A street sweeper robot wets its dust from an onboard tank of at least 17 litres, 150 a year. The tank stands on a flat tray under a sloping roof. From the point on the tray below the filler opening, the room extends 155 mm right, 292 mm left, 149 mm forward and 174 mm back; the roof is 331 mm up there and falls to 271 mm at the front. The opening is 90 x 130 mm. The tank takes a vented 40 mm push-in cap, a push-in outlet in a 14 mm hole that faces a pump on the right, 20 mm back and 29 mm up, and a push-in float switch in a 14 mm hole at the rear. The robot shakes, and a strap holds the tank down.

At this volume a closed hollow body with a neck suits rotational moulding: the tool is simple, and there is no seam to weld. HDPE doesn't rust and stands the shaking.

The body is 365 x 260 x 225 mm outside with a 4 mm wall, which holds about 19 litres. It leaves space on the right for the outlet and its line, and its top stays under the lowest part of the roof. Edges are rounded 16 to 24 mm, so that the powder melts into an even wall.

Only the neck rises further, to 290 mm above the tray, so that the cap can be reached through the opening.

The cap's hole and the two 14 mm holes are drilled after moulding, and the fittings seal by being pushed in. The outlet's height leaves nearly 2 litres that the pump can't draw; I accept that, since silt can settle there.

CAD program (CadQuery, mm):

```python
"""Water tank. x: to the robot's left, y: rearward, z: up. The point on the tray below the filler opening is (-15, -810, 603)."""

import math
import cadquery as cq

FILLER_Y = -810
TANK_Z = 600
TANK_X = (-125, 240)
TANK_Y = (-940, -680)
TANK_H = 225
TANK_WALL = 4
FILLER_X = -15
TANK_TOP = 893


def tank_form(t):
    """The tank's outer form, with every face moved inward by t."""
    low, top = TANK_Z + 3, TANK_Z + 3 + TANK_H

    # body, with a shallow valley across its top
    slope = math.atan2(14, 30)
    shift = t * math.tan(slope / 2)
    corners = [
        (TANK_X[0] + t, low + t),
        (TANK_X[1] - t, low + t),
        (TANK_X[1] - t, top - t),
        (150 + shift, top - t),
        (120, top - 14 - t / math.cos(slope)),
        (90 - shift, top - t),
        (TANK_X[0] + t, top - t),
    ]
    body = (
        cq.Workplane("XZ", origin=(0, TANK_Y[1] - t, 0))
        .polyline(corners)
        .close()
        .extrude(TANK_Y[1] - TANK_Y[0] - 2 * t)
    )
    body = body.edges("|Y").filter(lambda e: abs(e.Center().x - 120) > 1).fillet(24 - t)
    body = body.edges("|Y").filter(lambda e: abs(e.Center().x - 120) < 1).fillet(24 + t)
    body = body.faces("<Y or >Y").edges().fillet(16 - t)

    # filler neck
    lean = math.atan2(22, 14)
    neck_r, neck_top = 30 - t, TANK_TOP - t
    foot_r, foot_z = 52 - t * math.cos(lean), top - 4 - t * math.sin(lean)
    bend_z = top + 10 - t * math.tan(lean / 2)
    bend = (10 + t) * math.tan(lean / 2)
    rim = 7 - t
    neck = (
        cq.Workplane("XZ", origin=(FILLER_X, FILLER_Y, 0))
        .moveTo(0, top - 20)
        .lineTo(foot_r, top - 20)
        .lineTo(foot_r, foot_z)
        .lineTo(neck_r + bend * math.sin(lean), bend_z - bend * math.cos(lean))
        .tangentArcPoint((neck_r, bend_z + bend), relative=False)
        .lineTo(neck_r, neck_top - rim)
        .tangentArcPoint((neck_r - rim, neck_top), relative=False)
        .lineTo(0, neck_top)
        .close()
        .revolve(360, (0, 0, 0), (0, 1, 0))
    )

    return body.union(neck)


TANK_OUTLET, TANK_LEVEL = (TANK_X[0], -790, TANK_Z + 32), (60, TANK_Y[1], TANK_Z + 50)

filler_bore = cq.Workplane("XY", origin=(FILLER_X, FILLER_Y, TANK_TOP)).circle(40 / 2).extrude(-8)
outlet_bore = cq.Workplane("YZ", origin=TANK_OUTLET).circle(14 / 2).extrude(8)
level_bore = cq.Workplane("XZ", origin=TANK_LEVEL).circle(14 / 2).extrude(8)

result = (
    tank_form(0)
    .cut(tank_form(TANK_WALL))
    .cut(filler_bore)
    .cut(outlet_bore)
    .cut(level_bore)
)
```
